Two arches form the shoulders of a 0.5 kg toy robot and carry its head. Each arch is two identical quarter circles; this is the quarter. Children join it by hand, many times over.

Datum: the arc's centre, with the arc in the xy plane from +x to +y.
- Centre line radius 20 mm, continuing rods of 10 x 10 mm section.
- At (20, 0) it plugs in the -y direction into a blind hole, 7 mm wide at 5 mm depth and widening 1° a side toward its face.
- At (0, 20) it takes a 7 mm plug, up to 4.9 mm long, from the -x side.
- A neck is pinned to it along z, on the centre line 15° from +x, through a standard 7 mm hole with 7.9 x 1 mm mouths.
- A free 7 mm hole points radially at 45°, for children's additions.
- Lifting the robot by its head pulls with 5 N.
- The moulder's slides run only square to each other.
- 80,000 a year.

The piece needs two ends at right angles, a cross hole and a slanting hole, all in a 10 mm section. ABS, injection moulded, is stiff enough and takes a friction fit.

The mould parts on the arc's middle plane. One slide draws the 5.2 mm deep socket and another the hollow of the peg; these lie square to each other. The 45° hole doesn't, so it is drilled in a jig. It is a standard one, cut from both ends with a form drill: 7.9 mm wide for 1 mm, then narrowing 1° a side to 7 mm in the middle. A straight 7 mm hole would jam on the kit's 4.5 mm peg, which is 7.19 mm wide at its root; opened to 8 mm for 3.5 mm, it would leave only 0.2 mm of the peg to grip. The drill, like the moulds, has to be tuned to 0.01 mm, and a peg's hold in its hole is to be tested. Pegs hold from outside only: inside, the hollow of the arc keeps a piece 10 mm wide 0.9 mm off, and its peg is 0.01 mm loose.

A solid 10 mm section would sink as it cools. Pockets 2.9 mm deep in both faces leave a 4.2 mm web and 1.1 mm side walls. They stop short of the socket and run round the neck hole's wall. They also leave out the place of the 45° hole, which would be a solid lump 9.6 mm thick until it is drilled, and would sink. So each face has a slot there, midway along the hole's line, 3 mm wide, 4 mm long and 2.9 mm deep. That leaves at most 2.9 mm on either side of the slot, and 3 mm at each end. It opens into the drilled hole, whose sides still grip. It must be no longer, for its ends are the four bridges, 3 mm wide and 1 mm thick, that join the arc's halves across the hole. Should one quarter take all 5 N, 20 mm off, they bear 100 N mm on a section modulus of 31 mm³, so about 3 MPa; ABS yields at some 40.

The peg is 4.5 mm long, hollow, and 0.02 mm over its hole all along the taper, so it holds by friction and pulls out by hand. Its mould has to be tuned to 0.01 mm. Its hold against 5 N is to be tested.

The model, in FreeCAD:

```python
"""Curved rod. A quarter ring about the origin, with its peg on +x and its socket on +y."""

import math
import FreeCAD as App
import Part
from FreeCAD import Vector

PITCH = 10  # from hole to hole, and the section of every rod
HALF = PITCH / 2
BORE = 7  # in the middle of a hole
MOUTH, MOUTH_DEPTH = 7.9, 1  # the step at each end of a hole, for the pins' collars and barbs
RING = 9.9
SKIN = 1.1
DRAFT, CORE_DRAFT = 0.6, 1  # of walls, and of holes, pegs and pockets
TIGHT = 0.02  # of pegs and fixed pins, which hold by friction and come apart by hand: their moulds are tuned to 0.01, not the usual 0.1
PEG, PEG_HOLLOW = 4.5, 4.6
POCKET_DEPTH = 2.9
POCKET_FLOOR = HALF - POCKET_DEPTH
ARCH_R, ARCH_HOLE_ANGLE, ARCH_SOCKET, ARCH_SOLID = 20, 15, 5.2, 7
RADIAL_WALL, RADIAL_SLOT = 9.6, (4, 3)  # outside of the wall round the 45° hole, and the slots in it: length and width
X, Y, Z = Vector(1, 0, 0), Vector(0, 1, 0), Vector(0, 0, 1)


def polar(radius, angle):
    """The point at this radius and angle, on the plane z = 0."""
    return Vector(radius * math.cos(math.radians(angle)), radius * math.sin(math.radians(angle)), 0)


def facing(point, way):
    """A place whose z points along way."""
    return App.Placement(point, App.Rotation(Z, way))


def placed(shape, place):
    """A copy of the shape, moved to a place."""
    return shape.transformed(place.toMatrix())


def turned(*outline):
    """A solid of revolution about z, from its (r, z) outline."""
    points = [Vector(r, 0, z) for r, z in outline]
    return Part.Face(Part.makePolygon(points + points[:1])).revolve(Vector(0, 0, 0), Z, 360)


def drafted(x0, x1, y0, y1, z0, z1, draft=DRAFT):
    """A block that has these sides at z0 and narrows by the draft toward z1."""
    wires = []
    for z, d in ((z0, 0), (z1, abs(z1 - z0) * math.tan(math.radians(draft)))):
        corners = [
            Vector(x0 + d, y0 + d, z),
            Vector(x1 - d, y0 + d, z),
            Vector(x1 - d, y1 - d, z),
            Vector(x0 + d, y1 - d, z),
        ]
        wires.append(Part.makePolygon(corners + corners[:1]))
    return Part.makeLoft(wires, True, True)


def post(diameter, z0, z1, draft=DRAFT):
    """A round boss that narrows by the draft from z0 toward z1."""
    return turned((0, z0), (diameter / 2, z0), (diameter / 2 - abs(z1 - z0) * math.tan(math.radians(draft)), z1), (0, z1))


def both_ways(half):
    """A shape above z = 0 together with its mirror image below."""
    return [half, half.mirror(Vector(0, 0, 0), Z)]


def bar(inner, outer):
    """A quarter ring's body: widest on the parting plane z = 0, drafted toward both faces."""
    slope = math.tan(math.radians(DRAFT))
    d = HALF * slope
    ring = turned((inner, 0), (inner + d, HALF), (outer - d, HALF), (outer, 0), (outer - d, -HALF), (inner + d, -HALF))
    ring = ring.rotated(Vector(0, 0, 0), Z, -135)  # keeps the seam away from the quarter
    points = [
        Vector(0, -PITCH, 0),
        Vector(PITCH * slope, -PITCH, PITCH),
        Vector(2 * outer, -PITCH, PITCH),
        Vector(2 * outer, -PITCH, -PITCH),
        Vector(PITCH * slope, -PITCH, -PITCH),
    ]
    right = Part.Face(Part.makePolygon(points + points[:1])).extrude(Y * (2 * outer + PITCH))
    above = right.mirror(Vector(0, 0, 0), Vector(1, -1, 0))
    return ring.common(right).common(above)


def bore(depth):
    """The radius of a building hole, so far below its face."""
    return BORE / 2 + (HALF - depth) * math.tan(math.radians(CORE_DRAFT if depth < HALF else DRAFT))


def grip(depth, tight=TIGHT):
    """The radius of a peg that is tight there."""
    return bore(depth) + tight / 2


HOLE_MOUTH = [(MOUTH / 2 + 0.05, 1), (MOUTH / 2 - 0.05, -MOUTH_DEPTH), (bore(MOUTH_DEPTH), -MOUTH_DEPTH)]  # (r, z), with the face at z = 0


def socket(depth):
    """A blind building hole that goes so deep below z = 0."""
    return turned((0, 1), *HOLE_MOUTH, (bore(depth), -depth), (0, -depth))


def through_hole():
    """A building hole along z through a rod, with a mouth at each end."""
    near = [(r, z + HALF) for r, z in HOLE_MOUTH]
    far = [(r, -z) for r, z in near[::-1]]
    return turned((0, HALF + 1), *near, (BORE / 2, 0), *far, (0, -HALF - 1))


def peg(root=0.3, tight=TIGHT):
    """A hollow peg that stands on z = 0 and reaches root into its piece."""
    nose, inner = PEG - 0.5, PEG_HOLLOW / 2
    return turned((0, -root), (grip(-root, tight), -root), (grip(nose, tight), nose), (grip(nose) - 0.25, PEG), (inner, PEG), (inner - 0.1, 0.3), (0, 0.3))


drilled = True

hole, radial = polar(ARCH_R, ARCH_HOLE_ANGLE), facing(polar(ARCH_R, 45), X + Y)

inner, outer = ARCH_R - HALF + SKIN, ARCH_R + HALF - SKIN
pocket = turned((inner, HALF), (inner + 0.1, POCKET_FLOOR), (outer - 0.1, POCKET_FLOOR), (outer, HALF))
pocket = pocket.common(drafted(ARCH_SOLID, 2 * ARCH_R, hole.y + 2, 2 * ARCH_R, HALF, POCKET_FLOOR, draft=CORE_DRAFT))
pocket = pocket.cut(post(RING + 0.1, POCKET_FLOOR, HALF, CORE_DRAFT).translated(hole))
pocket = pocket.cut(placed(Part.makeCylinder(RADIAL_WALL / 2, 2 * PITCH, Vector(0, 0, -PITCH)), radial))
# a slot along the 45° hole, whose place would sink if it were moulded solid
long, wide = RADIAL_SLOT[0] / 2, RADIAL_SLOT[1] / 2
slot = drafted(-long, long, -wide, wide, HALF, POCKET_FLOOR, draft=CORE_DRAFT)
pocket = pocket.fuse(placed(slot, App.Placement(polar(ARCH_R, 45), App.Rotation(Z, 45)))).removeSplitter()

body = bar(ARCH_R - HALF, ARCH_R + HALF)
for half in both_ways(pocket):
    body = body.cut(half)
body = body.cut(through_hole().translated(hole))
if drilled:  # the mould's slides run square to each other, so this hole is drilled, from both ends with a form drill
    body = body.cut(placed(through_hole(), radial))
body = body.cut(placed(socket(ARCH_SOCKET), facing(Vector(0, ARCH_R, 0), -X)))
body = body.fuse(placed(peg(), facing(Vector(ARCH_R, 0, 0), -Y)))

result = body.removeSplitter()
Part.show(result)
```
